Specimens in a benchtop sputter coater stay cooler if an earthed anode in the middle of the ring-shaped gold source catches the electrons, helped by a ring magnet (30 mm outside, 10 mm bore, 10 mm high) that the anode must hold and hide from the discharge. It mounts under the chamber's flat, earthed top plate, on an M4 thread 8 mm deep on the axis; measured down from that face, an insulator of 48 mm bore reaches to 3 mm, and the live cathode and gold, both of 50 mm bore and at up to -3 kV, reach from there to 17.5 mm. The anode must keep about 2 mm from these live bores and run on past the gold, so that no glow forms between them, in a chamber that is pumped from air to below 0.1 mbar within 3 minutes; 100 a year.

I make the anode a cup, turned from aluminium 6061-T6. Aluminium carries the current to earth and lets the magnet's field through, where mild steel would divert it.

The outside is 46 mm, which leaves (50 - 46) / 2 = 2 mm to the live bores and 1 mm to the insulator. The cup is 23 mm long, so it ends 5.5 mm past the gold. Its front edge has a 2 mm radius, and the straight side still runs 3.5 mm past the gold.

The magnet sits in a pocket 30.3 mm wide and 10.1 mm deep that opens towards the top plate. The plate closes it, so the discharge never reaches the magnet, and the extra 0.1 mm of depth lets the cup seat on the plate and not on the magnet. One M4 screw through a 4.5 mm hole on the axis holds both.

A closed pocket would release its air slowly and delay pumping. A 2 mm cross hole, 3 mm from the back, vents it into the gap outside.

CAD program (OpenSCAD, mm):

```openscad
// Anode.

$fn = 96;

CLEAR = 4.5;  // M4
TARGET = [75, 50, 0.5];
CATHODE_BORE = TARGET[1];
AIR_HOLE = [2, -3];
SHIELD_H = 23;
ANODE_D = CATHODE_BORE - 4;
ANODE_H = SHIELD_H;
MAGNET = [30, 10, 10];
FILLET = 2;
eps = 0.01;

module rod(d, z0, z1) {
    translate([0, 0, z0])
        cylinder(d = d, h = z1 - z0);
}

// A rod from z = -h to 0 with its lower rim rounded.
module rounded_rod(d, h, r) {
    rotate_extrude()
        hull() {
            translate([0, -h]) square([d / 2 - r, h]);
            translate([0, r - h]) square([d / 2, h - r]);
            translate([d / 2 - r, r - h]) circle(r);
        }
}

module anode() {
    difference() {
        rounded_rod(ANODE_D, ANODE_H, FILLET);
        rod(MAGNET[0] + 0.3, -MAGNET[2] - 0.1, eps);
        rod(CLEAR, -ANODE_H - eps, eps);
        translate([0, 0, AIR_HOLE[1]])
            rotate([-90, 0, 0])
                rod(AIR_HOLE[0], 0, ANODE_D);  // vents the magnet's pocket
    }
}

anode();
```
